This is the outward wall of a welded end truck that carries a cutting gantry along a floor rail. Sizes run from its lower front corner, y to the rear and z up.

- Folded skins, 6 mm thick with 8 mm inside bends, close the truck's front, top and rear, flush with this wall's edge; a 14 mm beam seat fills the top from y 570 to 870. The truck is 270 high to y 570, 575 high to y 1,240, then slopes to 300 at y 1,600.
- Two fixed 25 mm axles sit at y 245 and 1,440, z 39. Each brings 1.7 kN. Two M5 screws hold each axle's head, 18.5 mm before and behind its axis.
- A gear motor, 367 long with its pinion and 115 square, comes out sideways for service near y 950.
- Its cover is 500 by 256, centred at y 970, z 142. Six M5 screws sit 238 mm to each side, at heights of −100, 0 and +100.
- Dust and slag surround it.
- 120 a year.

The wall needs a long, exact outline, several holes and good weldability, so it is laser-cut from 6 mm S235 and stays flat.

Its convex corners have 14 mm radii where the skin bends, which is the skin's 8 mm inside radius plus its thickness. The edges then meet all the way round for welding.

At an axle the bearing pressure is 1,700 / (25 × 6) = 11 MPa, so the sheet needs no boss here. The bores are reamed after welding, in line with the axles' far supports, because welding moves the wall. The model shows them finished at 25 mm; the laser cuts them at 24 mm, which leaves the reamer 0.5 mm a side. The laser leaves out the axle screws' holes: the 5.5 mm holes in an axle's head give an M5 screw only 0.25 mm a side, less than the bore may shift. They are marked through the head of the fitted axle after reaming, then drilled and tapped.

The service opening is 450 by 220 with 15 mm corners. It is longer than the gear motor laid on its side, and it leaves the cover 25 mm of overlap at the ends and 18 mm above and below. The cover's screws stand 13 mm outside the opening. They and the axle screws are tapped straight into the sheet.

The model, in build123d:

```python
"""Outer side; y is counted from 620 behind the lower front corner, z from the lower edge."""

from build123d import *

UP = (0, 0, 1)
RIGHT = (1, 0, 0)
SIDES = (-1, 1)
RAIL_H = 107
SOLE_T = 12
RAIL_TOP = SOLE_T + RAIL_H
TRUCK_Z = 130
TRUCK_T = 6
TRUCK_R = 8
NOSE_Y, NOSE_H, PEDESTAL_Y, PEDESTAL_H, SLOPE_Y, TAIL_Y, TAIL_H = -620, 270, -50, 575, 620, 980, 300
SERVICE_Y, SERVICE_Z, SERVICE_L, SERVICE_H = 350, 142, 500, 256
SERVICE_SCREWS = [(a * 238, b * 100) for a in SIDES for b in (-1, 0, 1)]
WHEEL_D = 100
AXLE_D = 25
AXLE_SCREW = 18.5
WHEELS, AXLE_Z = (-375, 820), RAIL_TOP + WHEEL_D / 2 - TRUCK_Z


def rods(d, length, points, way=UP, mode=Mode.ADD):
    """A cylinder from each point."""
    with Locations(*[Plane(Vector(*p), z_dir=way) for p in points]):
        Cylinder(d / 2, length, align=(Align.CENTER, Align.CENTER, Align.MIN), mode=mode)


def holes(d, depth, points, way=UP):
    rods(d, depth, points, way, Mode.SUBTRACT)


def window(w, h, r, centres, depth, plane=Plane.XY):
    """Cuts openings with round corners from a plane."""
    with BuildSketch(plane) as opening:
        with Locations(*centres):
            RectangleRounded(w, h, r)
    extrude(opening.sketch, amount=depth, mode=Mode.SUBTRACT)


def outline(corners, plane=Plane.XY):
    """A polygon; a third number rounds its corner."""
    area = sum(a[0] * b[1] - a[1] * b[0] for a, b in zip(corners, [*corners[1:], corners[0]]))
    with BuildSketch(plane) as shape:
        Polygon(*[c[:2] for c in (corners if area > 0 else corners[::-1])], align=None)
        for u, v, r in (c for c in corners if len(c) == 3):
            fillet(shape.vertices().sort_by_distance((u, v, 0))[0], r)
    return shape.sketch


def shifted(points, by):
    return [(u + by[0], v + by[1]) for u, v in points]


def truck_side():
    bend = TRUCK_R + TRUCK_T
    return outline([(NOSE_Y, 0), (TAIL_Y, 0), (TAIL_Y, TAIL_H, bend), (SLOPE_Y, PEDESTAL_H, bend), (PEDESTAL_Y, PEDESTAL_H), (PEDESTAL_Y, NOSE_H, TRUCK_R), (NOSE_Y, NOSE_H, bend)], Plane.YZ)


with BuildPart() as side:
    extrude(truck_side(), amount=TRUCK_T)
    window(SERVICE_L - 50, SERVICE_H - 36, 15, [(SERVICE_Y, SERVICE_Z)], TRUCK_T, Plane.YZ)
    holes(5, TRUCK_T, [(0, y, z) for y, z in shifted(SERVICE_SCREWS, (SERVICE_Y, SERVICE_Z))], RIGHT)
    holes(AXLE_D, TRUCK_T, [(0, y, AXLE_Z) for y in WHEELS], RIGHT)
    holes(5, TRUCK_T, [(0, y + a * AXLE_SCREW, AXLE_Z) for y in WHEELS for a in SIDES], RIGHT)

result = side.part
```
